Two of these beams carry the guide rods of a wheel gripper, one at each end, so 600 are needed a year. Measured from the beam's middle, four parallel 16 mm rods pass through it at ±22 and ±44 mm, all at one height. Each runs in a plain bush, 18 mm outside and 15 long, that must sit flush with the beam's inner face. Two 9 mm holes at ±20 mm in a spacer, whose face lies 30 mm above the rods, locate the beam under the gripper's plate. Gripping loads each rod with up to 420 N up or down. The beam rides on a robot arm, so it should be light.

Stock slotted profile, 60 × 60 mm in 6063-T6, is stiff and needs only sawing and drilling. It isn't light: 80% of its section is metal, and the beam weighs 0.97 kg. A block milled to 120 × 45 × 40 mm would hold the same seats and threads at about 0.5 kg, but would cost more. The profile is chosen for its cost, not for its weight.

The section suits the holes. Its slots lie 17 mm off the middle of each face, so an 18 mm bush seat in the centre misses them by 3 mm, and 4 mm of metal stays between neighbouring seats. The hollow core begins 20 mm below the face, behind the 15 mm bush, which is therefore held along its whole length. At 420 N a bush sees only 1.8 MPa.

The four seats are reamed right through in one set-up, because rods that aren't parallel would bind. On top, M8 threads run through 20 mm of solid metal into the core. The beam is sawn to 140 mm, and plastic caps close its ends. The outer seats end 53 mm from the middle, so the caps' 12 mm plugs stay 5 mm clear of them. A 200 mm beam would hold nothing more, and would put another 0.47 kg on the robot arm.

CAD program (FreeCAD, mm):

```python
"""Cross beam."""

import FreeCAD as App
import Part
from FreeCAD import Vector

BEAM = 60
BEAM_LENGTH = 140  # leaves room for the end caps' 12 mm plugs beyond the outer seats
BEAM_CORE = 20
SPACER_SCREWS = [(0, -20), (0, 20)]
BUSH = 18
ROD_YS = (44, -22)  # two of the four rods, from the beam's middle; ROD_PLACES adds their mirror images
BEAM_SLOT = [(-3, 0), (-3, 2.5), (-5, 2.5), (-5, 6), (5, 6), (5, 2.5), (3, 2.5), (3, 0)]
BEAM_SIDE = [(1 - BEAM / 2, -BEAM / 2), *((middle + x, depth - BEAM / 2) for middle in (-17, 17) for x, depth in BEAM_SLOT), (BEAM / 2 - 1, -BEAM / 2)]
BEAM_SECTION = [(x * cos - y * sin, x * sin + y * cos) for cos, sin in ((1, 0), (0, 1), (-1, 0), (0, -1)) for x, y in BEAM_SIDE]
ROD_PLACES = [(side * y, 0) for y in ROD_YS for side in (1, -1)]

points = [Vector(x, -BEAM_LENGTH / 2, z) for x, z in BEAM_SECTION]
section = Part.Face(Part.makePolygon(points + points[:1]))
beam = section.extrude(Vector(0, BEAM_LENGTH, 0))
beam = beam.cut(Part.makeCylinder(BEAM_CORE / 2, BEAM_LENGTH, Vector(0, -BEAM_LENGTH / 2, 0), Vector(0, 1, 0)))

# bush seats, H7
for y, z in ROD_PLACES:
    beam = beam.cut(Part.makeCylinder(BUSH / 2, BEAM, Vector(-BEAM / 2, y, z), Vector(1, 0, 0)))

# spacer screws, tapped M8
for x, y in SPACER_SCREWS:
    beam = beam.cut(Part.makeCylinder(8 / 2, 22, Vector(x, y, BEAM / 2), Vector(0, 0, -1)))

result = beam
Part.show(result)
```
